- The lever that turns an actuator's push into the lift of a mower deck, and passes the motion on to a second lever behind it.
- Datum: its pivot, with the deck raised. A 28 mm steel tube passes through the pivot and must turn with this part.
- Actuator eye: 46 mm ahead, 112 mm up, outboard, its middle 25 mm from this part's middle plane. M8 bolt.
- Tie rod to the second lever, 30 mm wide: 22 mm ahead, 54 mm up, inboard. M8 bolt.
- Deck: 138 mm behind, 24 mm up, outboard. M8 bolt.
- The actuator pulls or pushes level, with up to 1,000 N; the deck pin then sees up to 940 N.
- From there the lever swings 36°, the deck's end going down.
- A fixed flange edge lies 9 mm outboard of its middle plane.
- Outdoor use; 600 a year.

Bushes bridge the sideways offsets of all three neighbours, so a flat plate does the job: 6 mm S235, laser-cut, with no folding. It is welded round the tube.

The largest moment is at the pivot, when the actuator's eye stands straight above it: 1,000 N x 121 mm = 121 N m. The hub has a radius of 22 mm, which leaves nearly 8 mm round the 28.3 mm hole. Across that hole the section modulus is 1,421 mm³, so the bending stress is 85 MPa, even if the welded tube takes none of that moment.

The actuator works 25 mm outboard of the plate's middle, so it also twists the upper arm with 1,000 N x 25 mm = 25 N m. Where that arm is weakest, the tie rod's hole leaves two strips 16 mm wide, and the shear stress is up to 84 MPa. Even if both peaks met in one place, they would come to √(85² + 3 x 84²) = 169 MPa, and S235 yields at 235 MPa. The weld passes the twist on to the tube.

The tie rod's pin lies on the line from the pivot to the actuator's eye. One tapering arm therefore carries both, and the second arm runs back to the deck. The ends are rounded to 18 mm at the eye and 14 mm at the deck.

All pin holes are 8.4 mm for M8 bolts. The neighbours turn on bushes clamped to the plate, so the laser-cut holes needn't be bearings. At 6 mm the plate passes the flange edge with 6 mm to spare.

The model, in build123d:

```python
"""Bell crank. The link arm with its horn carried on up to the actuator's rod. The pivot is the origin; X runs ahead and Y up."""

import math
from build123d import *

LIFT_Z = 289
CRANK_X = 380
LEVER_T = 6
EYE_X = 426
ACTUATOR_Z = 401
ARM_L, ARM_ANGLE = 140, 10
ARM_DX, ARM_DZ = -ARM_L * math.cos(math.radians(ARM_ANGLE)), ARM_L * math.sin(math.radians(ARM_ANGLE))
HORN_L = 58
HORN = tuple(Vector(EYE_X - CRANK_X, ACTUATOR_Z - LIFT_Z).normalized() * HORN_L)[:2]
LIFT_TUBE_D = 28


def lever_outline(hub, tip, hub_r, tip_r):
    """A lever in the XY plane between two round ends."""
    a, b = Vector(hub), Vector(tip)
    way = (b - a).normalized()
    turn = math.degrees(math.acos((hub_r - tip_r) / (b - a).length))
    left, right = way.rotate(Axis.Z, turn), way.rotate(Axis.Z, -turn)
    with BuildSketch() as outline:
        with BuildLine():
            Line(a + left * hub_r, b + left * tip_r)
            ThreePointArc(b + left * tip_r, b + way * tip_r, b + right * tip_r)
            Line(b + right * tip_r, a + right * hub_r)
            ThreePointArc(a + right * hub_r, a - way * hub_r, a + left * hub_r)
        make_face()
    return outline.sketch


def make_link_arm():
    """An arm for the deck, and a horn for the tie rod."""
    with BuildPart() as arm:
        with BuildSketch():
            add(lever_outline((0, 0), (ARM_DX, ARM_DZ), 22, 14))
            add(lever_outline((0, 0), HORN, 22, 12))
            Circle(LIFT_TUBE_D / 2 + 0.15, mode=Mode.SUBTRACT)
            with Locations((ARM_DX, ARM_DZ), HORN):
                Circle(4.2, mode=Mode.SUBTRACT)
        extrude(amount=LEVER_T / 2, both=True)
    return arm.part


eye = (EYE_X - CRANK_X, ACTUATOR_Z - LIFT_Z)
with BuildPart() as crank:
    add(make_link_arm())
    with BuildSketch():
        add(lever_outline((0, 0), eye, 22, 18))
        Circle(LIFT_TUBE_D / 2 + 0.15, mode=Mode.SUBTRACT)
        with Locations(eye, HORN):
            Circle(4.2, mode=Mode.SUBTRACT)
    extrude(amount=LEVER_T / 2, both=True)

result = crank.part
```
